- Closes the gear room in the side of a robot's wrist. Fitters take it off to set the gears.
- Opening: 126 mm bore, 8 mm deep, in a flat face about 156 mm wide.
- Five M5 threads on a 142 mm circle, evenly spaced.
- Inside: an 84 mm gear turns with its rim 8.2 mm behind that face.
- The room is filled with fluid grease through the cover. It needs one M10 port for filling and one M6 for venting, each closed by a collar plug.
- The wrist is to be IP67 and is splashed in cleaning.
- No outside load beyond knocks.
- Wanted: 500 a year.

Sealing and centring are both round jobs, so the cover is turned, from 6061-T6. At this volume a casting would save little, as nearly every face is machined anyway.

A 125.94 mm spigot enters the bore by 6 mm and stops 2.2 mm short of the gear. It carries a groove for a 2 mm O-ring. The groove is 1.6 mm deep, so the cord is squeezed by a fifth, and the seal does not depend on how tightly the screws are done up.

The disc outside is 10 mm thick. That sinks the M5 heads fully and leaves 4 mm under them. With the spigot behind it, it also gives the M10 port 14 mm of thread. The M6 vent sits in the centre. The cover is 159 mm wide, bevelled at its outer edge, tumbled and painted.

The part in FreeCAD (millimetres):

```python
"""Wrist cover."""

import math
import FreeCAD as App
import Part
from FreeCAD import Vector


def polar(radius, angle):
    return radius * math.cos(math.radians(angle)), radius * math.sin(math.radians(angle))


def ring(centre, circle, count, start):
    x, y, z = centre
    offsets = [polar(circle / 2, start + 360 * k / count) for k in range(count)]
    return [(x + a, y + b, z) for a, b in offsets]


CLEAR = {5: 5.5}  # ISO 273, medium
GROOVE_DEPTH = 1.6
GROOVE_WIDTH = 2.65
PILOT = 126  # the cover's bore has its pilot diameter
BARREL_R = 78
COVER_CIRCLE, COVER_SCREWS, COVER_T, COVER_GRIP, COVER_PLUG = 142, 5, 10, 4, (30, 22)
COVER = [(PILOT - 2, -6), (PILOT - 0.06, -5), (PILOT - 0.06, 0), (2 * BARREL_R + 2, 0), (2 * BARREL_R + 3, 0.5),
         (2 * BARREL_R + 3, COVER_T - 3), (2 * BARREL_R - 3, COVER_T)]  # (diameter, z) points
COVER_GROOVES = [(PILOT - 2 * GROOVE_DEPTH, -4, GROOVE_WIDTH)]  # grooves are (diameter, z, width)


def spin(points):
    """Revolves (radius, along) points about z."""
    corners = [Vector(r, 0, z) for r, z in points]
    face = Part.Face(Part.makePolygon(corners + corners[:1]))
    return face.revolve(Vector(0, 0, 0), Vector(0, 0, 1), 360)


def rod(d, start, end, centre):
    x, y, z = centre
    return Part.makeCylinder(d / 2, end - start, Vector(x, y, z + start))


def turn(outside, grooves):
    """Revolves a turned outline about z, and cuts its grooves."""
    inside = [(0, outside[0][1]), (0, outside[-1][1])]
    shape = spin([(d / 2, z) for d, z in [*outside, *inside[::-1]]])
    for d, z, width in grooves:
        shape = shape.cut(groove(d, z, width))
    return shape


def groove(d, z, width=GROOVE_WIDTH):
    return spin([(d / 2, z), (d / 2 + 2, z), (d / 2 + 2, z + width), (d / 2, z + width)])


screw_spots = ring((0, 0, COVER_GRIP), COVER_CIRCLE, COVER_SCREWS, 0)
plug_spot = (*COVER_PLUG, COVER_T - 2)

screw_seats = [rod(10, 0, COVER_T - COVER_GRIP, spot) for spot in screw_spots]
plug_seat = rod(24, 0, 2, plug_spot)
screw_holes = [rod(CLEAR[5], -(COVER_GRIP + 0.5), 0, spot) for spot in screw_spots]
grease_port = rod(10, -(COVER_T + 7), 0, plug_spot)
vent_port = rod(6, -(COVER_T + 8), 0, (0, 0, COVER_T))

result = turn(COVER, COVER_GROOVES)
for tool in [*screw_seats, plug_seat, *screw_holes, grease_port, vent_port]:
    result = result.cut(tool)

Part.show(result)
```
